Design the upright of a column that carries one runway of a carton-stacking gantry indoors. Take the middle of the foot plate's top face as datum: the upright stands on that 320 mm square plate and ends under a 220 × 460 mm top plate, whose underside is 1,905 mm up and whose long side lies along the runway. Pairs of ribs, 84 mm apart, are welded to all four sides at the foot up to 350 mm, and to the two sides facing along the runway over the top 220 mm. A cable loom about 55 × 25 mm, whose leads end in plugs 44 mm long, must be able to enter close under the top plate from either of the other two sides, so that one blank serves every position. The worst load, when the bridge runs into its end buffers, is 7 kN down and 4 kN sideways at the top. 200 are needed a year.

The upright is a cantilever with a side load at its top, so a closed square section suits it: it is equally stiff both ways and offers flat sides to the ribs. I use 200 × 200 × 8 mm S235 tube, sawn to 1,905 mm. At the foot, 4,000 N × 1,905 mm on a section modulus of about 362,000 mm³ gives 21 MPa. Stiffness matters more than strength here, and the top moves about 1.2 mm in that buffer stop.

The loom gets a milled window of 150 × 65 mm in each of the two sides without top ribs. Its corners have a 10 mm radius, and its size leaves room for a rubber edging and for passing plugs beside the leads. The windows are centred 48 mm below the top end, where the bending moment from the side load is small, and 15.5 mm of wall remains above them for the weld to the top plate. The tube is painted together with its welded column.

CAD program (CadQuery, mm):

```python
"""Column tube."""

import cadquery as cq

BEAM_W, BEAM_H, BEAM_WALL = 200, 200, 8  # columns, runways and bridge
FLOOR_PLATE_T = 25
FOOT_T, FOOT_GAP = 20, 10
CAP_T = 20
COLUMN_WINDOW_W, COLUMN_WINDOW_H, COLUMN_WINDOW_R, COLUMN_WINDOW_BELOW = 150, 65, 10, 48
RUNWAY_TOP = 2200
COLUMN_Z = FLOOR_PLATE_T + FOOT_GAP + FOOT_T
COLUMN_TOP = RUNWAY_TOP - BEAM_H - 2 * CAP_T
WINDOW_Z = COLUMN_TOP - COLUMN_WINDOW_BELOW


def rounded(w, l, r, height):
    return (
        cq.Workplane("XY")
        .box(w, l, height, centered=(True, True, False))
        .edges("|Z")
        .fillet(r)
    )


def hollow_section(w, h, wall, length):
    outer = rounded(w, h, 2 * wall, length)
    inner = rounded(w - 2 * wall, h - 2 * wall, wall, length)
    return outer.cut(inner)


tube = hollow_section(BEAM_W, BEAM_H, BEAM_WALL, COLUMN_TOP - COLUMN_Z)

# one cutter passes through both side walls
windows = (
    cq.Workplane("YZ", origin=(0, 0, WINDOW_Z - COLUMN_Z))
    .box(COLUMN_WINDOW_W, COLUMN_WINDOW_H, BEAM_W)
    .edges("|X")
    .fillet(COLUMN_WINDOW_R)
)

result = tube.cut(windows)
```
